The elbow of a hand-posed arm is a friction joint, and this axle holds it together. Datum: inner face of the upper arm's bar, distances toward the forearm, mm.

- Upper bar: 15 thick, lying behind the datum. Its hole is 21.3 round, cut by a 16.3 square. The axle must not turn in it. An M8 × 16 screw with a 4 thick washer is available from the far side.
- Stack: friction washer (35 outside, 16.2 bore) at 4 to 6; forearm bar with a 16 bore bush at 6 to 21; second washer to 23; stop disc to 29, its 16.3 hole cut by flats 12.3 apart, which must lie parallel to two sides of the bar's square, since the disc sets the elbow's stops; disc springs to 32.4; M16 × 1.5 locknut to 52.
- Something must back the first washer over its whole face.
- The disc must follow up to 2 of lining wear.
- Clamp force 1,410 N. Misuse: 26 N m in bending, or in torsion through disc and bar.
- Indoors, 4,000 a year.

Torsion through the thin disc picks the steel. 26 N m on flats 10.5 mm wide is a couple of 3.7 kN at 7 mm. Each force bears on half a flat, 5.25 × 6 mm, so 118 MPa on average and about twice that at the edge. I turn the axle from 42CrMo4, mill its flats and plate it with zinc.

A collar, 35 mm across and 4 mm thick, fills the gap to the first washer and backs all of it. The journal is 15.95 mm in the 16 mm bush. The shank beyond it is turned to 15.95 mm too, since the bush slides over all of it on its way to the journal. At a full 16 mm, with zinc on top, any length that the thread leaves plain would jam there; 15.95 mm leaves 0.05 mm for zinc and play. The thread is cut on the same size: M16 × 1.5 in 6g may measure 15.73 to 15.97 mm over its crests. Bending in the journal is 26,300 / 398 = 66 MPa.

The 12 mm flats begin 17 mm from the collar, while the disc first sits at 19, so it can follow 2 mm of wear. The threaded end stands 2 mm beyond the new nut.

On the other side a 16 mm square with rounded corners keys in the bar. It is 14.5 mm long, 0.5 short of the bar's thickness, so the M8 screw clamps the bar against the collar. The tapped hole is 14 mm deep.

The part in build123d (millimetres):

```python
"""Elbow axle."""

import math
from build123d import *

ARM_X = 265
BAR_T = 15
PIVOT_D = 16
PIVOT_FLATS = 12
PIVOT_PLAY = 0.05
TAKE_UP = 2
SHOULDER_FLATS_L, ELBOW_FLATS_L = 37, 33  # from the journal to the threaded end
COLLAR_D, COLLAR_T, AXLE_BODY, AXLE_TAP, CENTRE_DEPTH = 35, 4, 24, 14, 3
SPIGOT_D = 21
SPIGOT_SQUARE = 16
SPIGOT_L = BAR_T - 0.5
FRICTION_T = 2
UPPER_BAR_X = BAR_T / 2 + FRICTION_T + COLLAR_T  # its inner face
SHOULDER_PLATE_X, HUB_L = 138, 40  # the plate's inner face, and from there to the hub's flange: the shoulder's two friction faces


def tan(degrees):
    return math.tan(math.radians(degrees))


def block(x, y, z):
    """A box between two values on each axis."""
    x, y, z = sorted(x), sorted(y), sorted(z)
    return Solid.make_box(x[1] - x[0], y[1] - y[0], z[1] - z[0], Plane((x[0], y[0], z[0])))


def rod(at, way, d, length, taper=0.0):
    """A round post from a point along a direction; it widens by the taper."""
    plane = Plane(at, z_dir=way)
    return Solid.make_cone(d / 2, d / 2 + length * tan(taper), length, plane) if taper else Solid.make_cylinder(d / 2, length, plane)


SHOULDER_COLLAR = SHOULDER_PLATE_X + HUB_L + FRICTION_T - ARM_X  # the collars' faces, from the arm's middle plane
ELBOW_COLLAR = BAR_T / 2 + FRICTION_T
EDGE = 0.8


def axle_sizes(collar, bearing, flats):
    """The collar's place, and from the collar to the journal's end and to the threaded end."""
    journal = bearing + 2 * FRICTION_T - TAKE_UP
    return collar, journal, journal + flats


AXLES = {"Shoulder axle": axle_sizes(SHOULDER_COLLAR, HUB_L, SHOULDER_FLATS_L), "Elbow axle": axle_sizes(ELBOW_COLLAR, BAR_T, ELBOW_FLATS_L)}


def axle_profile(collar, shank):
    """Radius and z from the threaded end to the spigot; the collar's friction face is at z = 0."""
    r, back = (PIVOT_D - PIVOT_PLAY) / 2, collar - UPPER_BAR_X  # one size to the threaded end, since the bush slides over all of it
    body, spigot = [(AXLE_BODY / 2, -COLLAR_T), (AXLE_BODY / 2, back)] if back < -COLLAR_T else [], SPIGOT_D / 2
    return [(r - 1.2, shank), (r, shank - 1.2), (r, 0), (COLLAR_D / 2, 0),
            (COLLAR_D / 2, -COLLAR_T), *body, (spigot, back), (spigot, back - SPIGOT_L + EDGE), (spigot - EDGE, back - SPIGOT_L)]


def axle(collar, journal, shank, centred=False):
    profile = axle_profile(collar, shank)
    end = profile[-1][1]
    with BuildPart() as piece:
        with BuildSketch(Plane.XZ):
            Polygon((0, end), *profile[::-1], (0, shank), align=None)
        revolve(axis=Axis.Z)
        for s in (-1, 1):  # two flats key the stop disc, and a square the arm's bar
            across, beyond, spigot = (-SPIGOT_D, SPIGOT_D), (s * SPIGOT_SQUARE / 2, s * SPIGOT_D), (end, end + SPIGOT_L)
            add([block(across, (s * PIVOT_FLATS / 2, s * PIVOT_D), (journal, shank)), block(across, beyond, spigot), block(beyond, across, spigot)], mode=Mode.SUBTRACT)
        add(rod((0, 0, end), (0, 0, 1), 8, AXLE_TAP), mode=Mode.SUBTRACT)  # M8
        add(rod((0, 0, end), (0, 0, 1), 6.8, AXLE_TAP + 4), mode=Mode.SUBTRACT)
        if centred:  # for the lathe's tailstock
            add(Solid.make_cone(CENTRE_DEPTH * tan(30), 0, CENTRE_DEPTH, Plane((0, 0, shank), z_dir=(0, 0, -1))), mode=Mode.SUBTRACT)
    return piece.part


result = axle(*AXLES['Elbow axle'])
```
